- Carries two folding propeller blades on a small quadcopter's rotor shaft; 400,000 a year.
- Datum: rotor axis, z up from the arm's foot.
- Shaft: knurled seat 1.3 mm across, from z = 9.3 to 11.9. The arm's pod below ends at z = 8.8.
- Blades: pivots 5 mm either side of the axis. Eyes are 4.8 mm across and 2.6 high, with a 2.4 mm bore chamfered 0.15 mm at its lower edge, and swing freely between z = 13.6 and 16.2.
- Cap: closes the rotor above the eyes, underside z = 16.3, with a centre boss that comes down to z = 15.4. It has sockets 2.3 mm across and 0.5 deep over the pivots, and a 1.4 x 4 mm screw on the axis whose head seats at z = 16.4.
- At 12,000 rpm each blade pulls outward with about 7.5 N. Torque peaks at 4 mN m.
- Blades strike furniture now and then, and users replace them.

With 7.5 N on each pivot, the question is how to hold the posts. They are 2.2 mm thick and rise 0.45 mm into the cap's sockets, so both ends are supported. Even if the hub alone held them, the pull 1.4 mm above the plate would give 7.5 x 1.4 / 1.05 = 10 MPa, a quarter of ABS's yield stress of about 40 MPa. In a sharp corner, though, with the 0.05 mm radius that a mould leaves there, the peak would be about three times as high, 30 MPa, with little left for a blade that strikes furniture. So each post has a 0.15 mm radius at its root: the peak falls to about 20 MPa, and the 0.15 mm chamfer under the eye clears the radius even when the eye lies on the plate and is pulled against the post.

The plate is 16.6 x 6.8 x 1.2 mm with round ends, and covers both eyes with about 1 mm to spare. It leaves 0.1 mm below them, so the blades swing out by themselves.

A 3.5 mm neck reaches down to the shaft. Its hole is 1.28 mm for a 1.3 mm knurled seat, and this press fit carries the torque. Above, a pillar takes the cap's screw in a 1.1 mm pilot over 3 mm of thread; the screw ends 0.5 mm short of the shaft.

Posts, pillar and neck all stand along the axis, so a simple two-part mould makes it.

The model, in FreeCAD:

```python
"""Rotor hub."""

import math
import FreeCAD as App
import Part
from FreeCAD import Vector

DRAFT = 1.0
FINE_GRIP = 0.02
PILOT = 1.1
BOSS = 3.1
SHAFT_SEAT = 1.3
SHAFT_TOP = 11.9
HUB_LENGTH, HUB_WIDTH, HUB_PLATE, HUB_NECK, HUB_NECK_Z, HUB_Z, HUB_TOP = 16.6, 6.8, 1.2, 3.5, 9.3, 12.3, 17.5
PILLAR_TOP = 15.4
PIVOT_R = 5.0
PIVOT_D = 2.2
PIVOT_SOCKET = 0.5
PIVOT_ROOT = 0.15  # radius at a post's root; the chamfer under the blade's eye clears it
SIDES = (1, -1)


def peg(d, start, end):
    """A round boss with draft, d across at its start."""
    height = abs(end - start)
    tip = d / 2 - height * math.tan(math.radians(DRAFT))
    return Part.makeCone(d / 2, tip, height, Vector(0, 0, start), Vector(0, 0, math.copysign(1, end - start)))


def pivot(x, start, end, lead):
    """A straight round post; lead chamfers the end."""
    r = PIVOT_D / 2
    post = Part.makeCylinder(r, end - lead - start, Vector(x, 0, start))
    return post.fuse(Part.makeCone(r, r - lead, lead, Vector(x, 0, end - lead)))


def bore(d, start, end, lead=0):
    """A straight round hole; lead widens the start."""
    hole = Part.makeCylinder(d / 2, end - start, Vector(0, 0, start))
    if lead:
        hole = hole.fuse(Part.makeCone(d / 2 + lead, d / 2, lead, Vector(0, 0, start)))
    return hole


def hub_plate(bottom):
    r = HUB_WIDTH / 2
    x = HUB_LENGTH / 2 - r
    slot = Part.Wire([
        Part.LineSegment(Vector(-x, -r, bottom), Vector(x, -r, bottom)).toShape(),
        Part.Arc(Vector(x, -r, bottom), Vector(x + r, 0, bottom), Vector(x, r, bottom)).toShape(),
        Part.LineSegment(Vector(x, r, bottom), Vector(-x, r, bottom)).toShape(),
        Part.Arc(Vector(-x, r, bottom), Vector(-x - r, 0, bottom), Vector(-x, -r, bottom)).toShape(),
    ])
    plate = Part.Face(slot).extrude(Vector(0, 0, HUB_PLATE))
    top = [e for e in plate.Edges if abs(e.CenterOfMass.z - bottom - HUB_PLATE) < 0.01]
    return plate.makeFillet(0.3, top)


plate_top = HUB_Z + HUB_PLATE
pivot_top = HUB_TOP - HUB_PLATE + PIVOT_SOCKET - 0.05

part = hub_plate(HUB_Z).multiFuse([
    peg(HUB_NECK, HUB_Z, HUB_NECK_Z),
    peg(BOSS, plate_top, PILLAR_TOP),
    *[pivot(s * PIVOT_R, plate_top, pivot_top, 0.1) for s in SIDES],
]).removeSplitter()

roots = [e for e in part.Edges
         if isinstance(e.Curve, Part.Circle)
         and abs(e.Curve.Radius - PIVOT_D / 2) < 0.01
         and abs(e.CenterOfMass.z - plate_top) < 0.01]
part = part.makeFillet(PIVOT_ROOT, roots)

part = part.cut(bore(SHAFT_SEAT - FINE_GRIP, HUB_NECK_Z, SHAFT_TOP, lead=0.08))
part = part.cut(bore(PILOT, SHAFT_TOP, PILLAR_TOP))

result = part.removeSplitter()
Part.show(result)
```
